A servo turns a reception robot's head through a pair of gears, so that cables can pass through the hollow neck spindle. This is the gear on the spindle.

- Mesh with a PA6 gear: module 2, 26 teeth, 20 degrees, 8 mm wide, its teeth 0.15 mm thin at the pitch circle. The shafts are 52 mm apart.
- Sit on a 25 mm spindle with two flats 23 mm apart, between the shoulder where the flats begin and a circlip 8 mm further on.
- Pass 2.1 N m at most, over 45 degrees each way, at 60 degrees a second.
- Go on and off by hand for service.
- Run dry and quietly for the robot's life, indoors; 1,000 a year.

With 52 mm between shafts and 26 teeth on the other gear, this one has 26 teeth of module 2 as well.

Acetal runs dry on PA6, and moulding gives teeth, web and flats without machining. At 26 mm radius 2.1 N m is 81 N on a tooth. Over 8 mm of width that bends its root with about 15 MPa, well below acetal's strength.

The spindle's flats carry the torque, with a peak pressure near 16 MPa, so no key or screw is needed. The bore has 0.08 mm of play across diameter and flats, and a small chamfer to find the spindle.

A solid disc would shrink unevenly. So a 2.5 mm web joins a 2.5 mm rim to a thin hub, which keeps the full 8 mm on the flats. These teeth are 0.15 mm thin too, so the pair has 0.3 mm of backlash, 0.7 degree at the head; the play on the flats adds about 0.9.

The model draws each flank as a single arc, which strays from the involute by up to about 0.05 mm. For a quiet mesh the mould's teeth must be cut to the true involute, with the same thickness at the pitch circle.

The model, in build123d:

```python
"""Neck gear."""

import math
from build123d import *

X = Vector(1, 0, 0)
Z = Vector(0, 0, 1)
DRAFT, BOSS_DRAFT = 1.5, 0.6
FIT = 0.3
MODULE, TEETH, GEAR_W, GEAR_WEB, BACKLASH = 2, 26, 8, 2.5, 0.3
NECK_BEARING = (25, 37, 7)
NECK_SHAFT = dict(bore=14, flats=23, collar=28, flange=52, flange_t=6, pilot=17, pilot_l=5.5)


def taper(length, angle=DRAFT):
    return length * math.tan(math.radians(angle))


def peg(at, way, d, length, draft=0.0):
    """A pin from a point along a direction; with draft it grows on its way."""
    plane = Plane(at, z_dir=way)
    return Solid.make_cone(d / 2, d / 2 + taper(length, draft), length, plane) if draft else Solid.make_cylinder(d / 2, length, plane)


def gear_face():
    """Teeth of 20 degrees, each flank an arc that meets its involute at the pitch circle and the tip; the first lies on x."""
    pitch_r, pressure = MODULE * TEETH / 2, math.radians(20)
    radii = (pitch_r - 1.25 * MODULE, pitch_r, pitch_r + MODULE)

    def flank(tooth, side):
        rolls = [math.acos(min(1, pitch_r * math.cos(pressure) / r)) for r in radii]
        halves = [(math.pi * MODULE - BACKLASH) / 4 / pitch_r + math.tan(pressure) - pressure - math.tan(roll) + roll for roll in rolls]
        return [(X * r).rotate(Axis.Z, 360 * tooth / TEETH + side * math.degrees(half)) for r, half in zip(radii, halves)]
    edges = []
    for tooth in range(TEETH):
        rising, falling = flank(tooth, -1), flank(tooth, 1)[::-1]
        edges += [Edge.make_three_point_arc(*rising), Edge.make_line(rising[2], falling[0]), Edge.make_three_point_arc(*falling), Edge.make_line(falling[2], flank(tooth + 1, -1)[0])]
    return Face(Wire(edges))


def gear_wheel():
    """Rim and web; the web lies at z = 0."""
    with BuildPart() as wheel:
        extrude(gear_face(), GEAR_W, dir=Z)
        add(peg((0, 0, GEAR_WEB), Z, MODULE * (TEETH - 2.5) - 2 * GEAR_WEB, GEAR_W, BOSS_DRAFT), mode=Mode.SUBTRACT)
    return wheel.part


d = NECK_BEARING[0]
flats = NECK_SHAFT["flats"]

with BuildPart() as gear:
    add(gear_wheel())
    add(peg((0, 0, GEAR_W), -Z, d + 4, GEAR_W - 1, DRAFT))
    with BuildSketch():
        Circle(d / 2 + 0.04)
        Rectangle(flats + 0.08, 2 * d, mode=Mode.INTERSECT)
    extrude(amount=GEAR_W, mode=Mode.SUBTRACT)
    chamfer(gear.faces().sort_by(Axis.Z)[0].inner_wires()[0].edges(), FIT)

result = gear.part
```
